In each of 1.2 million breaker poles a year, one piece must hold the latch and free it when a bimetal, a magnet or a neighbouring pole demands it. It turns on the contact carrier's 3.8 mm sleeve. Angles run from straight up towards the front, with the contacts just touching; levels from the base's outer face. When on, the latch tip presses 3.3 N towards the axis at radius 9.1 mm, 129°, level 11.7 to 12.9; it ends at 132°. A 1 mm tie rod pulls at radius 9, 285°. Two 2 mm coupler pins lie at radius 8.2, 208°: one arrives up to level 11.3 and needs 4.5° free each way, the other leaves from 13.3. A striker at level 9 pushes up, 8 mm behind the axis. After 7° the piece must kick the contact arm's lower edge, 3.9 mm below and 12.5 mm behind the axis, level 9. The carrier's 2 mm post, radius 6, -25°, drives it when opening. A 2.4 N mm spring, bore 6.2, resets it.

Many jobs meet in one piece close to live parts, so it is injection moulded in flame-retardant PBT-GF30, which keeps its size in damp air. Its body is a plate from level 11.7 to 13.3, drawn along the pivot.

The catch is an 18° rim at 9.04 mm radius. Its leading face is undercut by 20°, so a freed latch swings clear of it. A trunk runs down towards the base with a curved slot 2.45 mm wide, which gives the arriving coupler its 4.5° each way. The leaving one sits in a 2.08 mm socket on the other face, and the plate between them keeps the two pins apart.

A paddle drops to level 6.5, so the striker at level 9 hits it squarely. Its heel, 13.1 mm from the axis, meets the arm's edge after 7°. A 2 mm wide finger rests on the carrier's post. The 5.8 mm hub centres the spring, and a 1.6 mm post takes its leg.

CAD program (build123d, mm):

```python
"""Trip lever. Its catch bears the latch; the tie rod pulls at its eye; the striker hits its paddle, whose heel then kicks the contact arm open."""

from math import atan2, degrees
from build123d import *

def polar(radius, angle, about=(0, 0)):
    return Vector(about) + Vector(radius, 0).rotate(Axis.Z, angle)


def bearing(way):
    return degrees(atan2(way.Y, way.X))


PITCH = 18
WALL = 1.5
DRAFT = 0.6
POST = Vector(1, 12.5)
LATCH_ANGLE = 209
LATCH_L = 9.1
BITE = 0.8
UNDERCUT = 20
LATCH_SET = 10
ARM_EDGE = 3.9
LATCH_Z = 11.7
HUB_Z = 15.9
SLEEVE_D = 3.8
HUB_D = 5.8
TRIP = 7
LOST_MOTION = 4.5
COUPLER_R = 8.2
COUPLER_ANGLE = 208
COUPLER_D = 2
ROD_EYE = polar(9, 285)
ROD_D = 1
HEEL, LEVER_POST, FINGER = Vector(-ARM_EDGE, -12.5).rotate(Axis.Z, -TRIP), polar(5.5, 280), polar(6.4, -5.2)
CATCH_R = polar(LATCH_L - BITE / 2, LATCH_ANGLE + LATCH_SET, POST).length - 0.05
CATCH_ANGLE = bearing(polar(LATCH_L - BITE, LATCH_ANGLE + LATCH_SET, POST))


def drafted(sketch, start, end, angle=DRAFT):
    """A sketch carried from one level to another, narrowing on the way."""
    with BuildPart() as prism:
        extrude(Pos(Z=start) * sketch, end - start, dir=(0, 0, 1))
        draft([f for f in prism.faces() if abs(f.normal_at().Z) < 0.5], Plane.XY.offset(start), angle if end > start else -angle)
    return prism.part


def disc(at, radius):
    with BuildSketch() as area, Locations(at):
        Circle(radius)
    return area.sketch


def pin(at, diameter, z0, z1):
    return Solid.make_cylinder(diameter / 2, z1 - z0, Plane((*tuple(at)[:2], z0)))


socket, top, land = polar(COUPLER_R, COUPLER_ANGLE), LATCH_Z + 1.6, polar(CATCH_R - 0.3, CATCH_ANGLE)
with BuildSketch() as trunk:  # takes the previous pole's coupler, with enough lost motion for one pole to trip alone
    SlotArc(CenterArc((0, 0), COUPLER_R, COUPLER_ANGLE - LOST_MOTION, 2 * LOST_MOTION, mode=Mode.PRIVATE), 4)
with BuildSketch() as bore:
    SlotArc(CenterArc((0, 0), COUPLER_R, COUPLER_ANGLE - LOST_MOTION, 2 * LOST_MOTION, mode=Mode.PRIVATE), COUPLER_D + 0.45)
with BuildSketch() as paddle:
    Polygon((-8, -5.5), (-8.4, -10.8), HEEL - (0.6, 0.9), HEEL, (-6.5, -9.6), (-6.5, -5.5))
with BuildPart() as lever:
    with BuildSketch(Plane.XY.offset(LATCH_Z)):
        Polygon((0, 0), polar(COUPLER_R, COUPLER_ANGLE - LOST_MOTION), (-7.5, -10.2), HEEL, polar(1.7, -90, ROD_EYE), polar(1.7, 0, ROD_EYE))
        add([trunk.sketch, paddle.sketch, disc(ROD_EYE, 1.7), disc((0, 0), HUB_D / 2)])
        SlotCenterPoint(FINGER / 2, FINGER, 2)  # rests on the carrier's post
        with BuildLine():
            rim = CenterArc((0, 0), CATCH_R, CATCH_ANGLE, 18)
            Polyline(rim @ 1, polar(2, 190), (0, 0), polar(2.6, CATCH_ANGLE + 180 - UNDERCUT, land), land, rim @ 0)  # undercut, so that the freed latch swings clear
        make_face()
    extrude(amount=top - LATCH_Z)
    add([drafted(trunk.sketch, LATCH_Z, WALL + 0.3), drafted(paddle.sketch, LATCH_Z, 6.5), pin((0, 0), HUB_D, top, HUB_Z),
         pin(socket, 3.8, top, top + 3), pin(LEVER_POST, 1.6, top, HUB_Z + 0.3)])
    add([drafted(bore.sketch, WALL + 0.3, LATCH_Z), pin(socket, COUPLER_D + 0.08, top, PITCH), pin((0, 0), SLEEVE_D + 0.15, 0, PITCH),
         pin(ROD_EYE, ROD_D + 0.15, 0, PITCH)], mode=Mode.SUBTRACT)

result = lever.part
```
